Inside a wafer chamber, a hollow shaft carries the susceptor on its upper end. Its lower end is fixed for good into a flange that moves up and down. The datum is that flange's upper end face.

- Flange: 11 mm bore, 8 mm deep below the datum, vacuum-tight joint at the datum.
- Susceptor hub: takes a 12.7 mm tube end cut to a half round, 10 mm long. Its seat is 134.5 mm above the datum; load 30 N.
- Thermocouple stem: 6.35 mm, full length, sealed at the lower end by an O-ring 6.07 x 1.78 mm.
- A ferrule shuts the seal's room from below: nose 8.9 mm across and 1 mm long, collar 10.6 mm across.
- The gap round the stem must be pumped from both ends. At the top of the stroke, only the first 8.7 mm above the datum lies in the pumped bellows.
- Bakeout at 150 °C, NF3 cleaning; 400 a year.

Ground 12.7 mm bar of 316L already has the hub's diameter, so only the ends are turned. The length follows from the seats: 134.5 + 10 above the datum and 8 below gives 152.5 mm.

The 10.96 mm spigot slides into the flange, and the shoulder above it sets the height and gives the weld its corner. A 6.6 mm bore is gun drilled from a pilot that is bored together with the seal's gland, so stem and O-ring share an axis.

The gland is 9 mm across and 3.3 mm deep. That squeezes the cord to 1.325 mm, or 26%, and with the ferrule's nose in place the ring fills about 84% of its room.

A 2 mm cross hole sits 6 mm above the shoulder, inside the pumped zone even at the top of the stroke. At the tip, half the tube is milled away over 10 mm: the step carries the hub and the flat keys it.

CAD program (OpenSCAD, mm):

```openscad
// Shaft, drawn upside down: z = 0 is the tip, which is the upper end in service, and z points down.
// The flange's upper end face, the datum, is at z = SHAFT_L - SEAT_L = 144.5.

$fn = 96;

EDGE = 0.2;  // edge break
CHAMFER = 0.3;  // lead-in
SEAT_D = 11;  // takes the shaft's spigot
SEAT_L = 8;
SHAFT_D = 12.7;
SHAFT_BORE = 6.6;  // takes the stem
SHAFT_L = 152.5;
TIP_L = 10;  // cut away to the axis: carries and keys the susceptor's hub
SPIGOT_D = SEAT_D - 0.04;
VENT_D = 2;  // the gap round the stem is pumped from both ends
VENT_AT = SHAFT_L - SEAT_L - 6;
GLAND_D = 9;
GLAND_L = 3.3;
eps = 0.01;

module shaft_body() {
    rotate_extrude()
        polygon([
            // outside, from the lowest up
            [SHAFT_D / 2 - CHAMFER, 0],
            [SHAFT_D / 2, CHAMFER],
            [SHAFT_D / 2, SHAFT_L - SEAT_L],
            [SPIGOT_D / 2, SHAFT_L - SEAT_L],
            [SPIGOT_D / 2, SHAFT_L - EDGE],
            [SPIGOT_D / 2 - EDGE, SHAFT_L],
            // gland and bore, from the top down
            [GLAND_D / 2 + CHAMFER, SHAFT_L],
            [GLAND_D / 2, SHAFT_L - CHAMFER],
            [GLAND_D / 2, SHAFT_L - GLAND_L],
            [SHAFT_BORE / 2, SHAFT_L - GLAND_L],
            [SHAFT_BORE / 2, CHAMFER],
            [SHAFT_BORE / 2 + CHAMFER, 0]
        ]);
}

module shaft() {
    difference() {
        shaft_body();

        // vent, through both walls
        translate([0, 0, VENT_AT])
            rotate([90, 0, 0])
                cylinder(d = VENT_D, h = SHAFT_D + 2 * eps, center = true);

        // tip
        translate([-SHAFT_D, 0, -eps])
            cube([2 * SHAFT_D, SHAFT_D, TIP_L + eps]);
    }
}

shaft();
```
